We need the large wheel of the first gear stage in a robot's waist. It takes the drive from a motor pinion and passes it to a hollow shaft.

The pinion has 22 teeth, module 2, 20 degrees, and a face 17.5 mm wide. Its axis is 104 mm from the shaft's. The shaft offers a ground seat of 62.04 mm diameter and 14 mm length, ending below at a 70 mm shoulder. Taking that shoulder as zero, the pinion's teeth run from -2.5 to 15 mm, and a bearing begins at 16. The shaft wall under the seat is 7 mm. The chamber round the wheel is 178 mm across.

The wheel carries 37 N m at peak, in both directions, at 1,200 rpm in grease. Lost motion must be small. Yearly need: 400.

With 104 mm between axes and module 2, the pair has 104 teeth, so the wheel gets 82. Its tip circle is 168 mm, which leaves 5 mm to the chamber.

The shaft's wall is too thin to slot for a key. I bore the wheel to 62.00 mm and press it onto the 62.04 seat, against the shoulder. The full 14 mm of seat is used, and that sets the wheel's width. The pinion overlaps it at both ends, so small axial errors cost no contact.

At peak the tooth force is 37 / 0.082 = 450 N, light for module 2. The teeth reverse all day, though, and wear would open the play. The wheel is therefore 16MnCr5, case-hardened, with bore and flanks ground afterwards. Each tooth is left 0.04 mm thin.

It is cut from hollow bar, turned as a plain disc and hobbed. There is no web or lightening hole, which keeps the ring stiff round the press fit and saves machining.

The part in CadQuery (millimetres):

```python
"""Centre wheel. Heights are from the robot's floor, so the shaft's shoulder is at z = 248."""

import math
import cadquery as cq


def polar(radius, angle):
    return (radius * math.cos(math.radians(angle)), radius * math.sin(math.radians(angle)))


LEAD = 0.5  # lead-in chamfer of seats, bores and shaft ends
GROUND_BACKLASH = 0.02  # times the module, off each gear's tooth as ground
WHEEL_GEAR = (2, 82, 248, 262)  # module, teeth, start, end
WHEEL_SEAT = 62


def tip_circle(gear):
    module, count = gear[:2]
    return module * (count + 2)


def teeth(gear):
    """An involute spur gear of 20 degrees, with a tooth on +x."""
    m, count, start, end = gear
    step, angle = 360 / count, math.radians(20)
    pitch = m * count / 2
    base, root, tip = pitch * math.cos(angle), pitch - 1.25 * m, pitch + m
    foot = max(base, root + 0.4 * m)
    middle = (foot + tip) / 2

    def half(r):
        roll = math.acos(base / r)
        return math.degrees((math.pi / 2 * m - m * GROUND_BACKLASH) / (2 * pitch) + math.tan(angle) - angle - math.tan(roll) + roll)

    outline = cq.Workplane("XY", origin=(0, 0, start)).moveTo(*polar(foot, -half(foot)))
    for k in range(count):
        a = k * step
        outline = (
            outline.threePointArc(polar(middle, a - half(middle)), polar(tip, a - half(tip)))
            .lineTo(*polar(tip, a + half(tip)))
            .threePointArc(polar(middle, a + half(middle)), polar(foot, a + half(foot)))
            .threePointArc(polar(root, a + step / 2), polar(foot, a + step - half(foot)))
        )
    return outline.close().extrude(end - start)


start, end = WHEEL_GEAR[2:]
wheel = (
    cq.Workplane("XY", origin=(0, 0, start))
    .circle(tip_circle(WHEEL_GEAR) / 2)
    .circle(WHEEL_SEAT / 2)
    .extrude(end - start)
    .faces("|Z")
    .edges()
    .chamfer(LEAD)
    .intersect(teeth(WHEEL_GEAR))
)

result = wheel
```
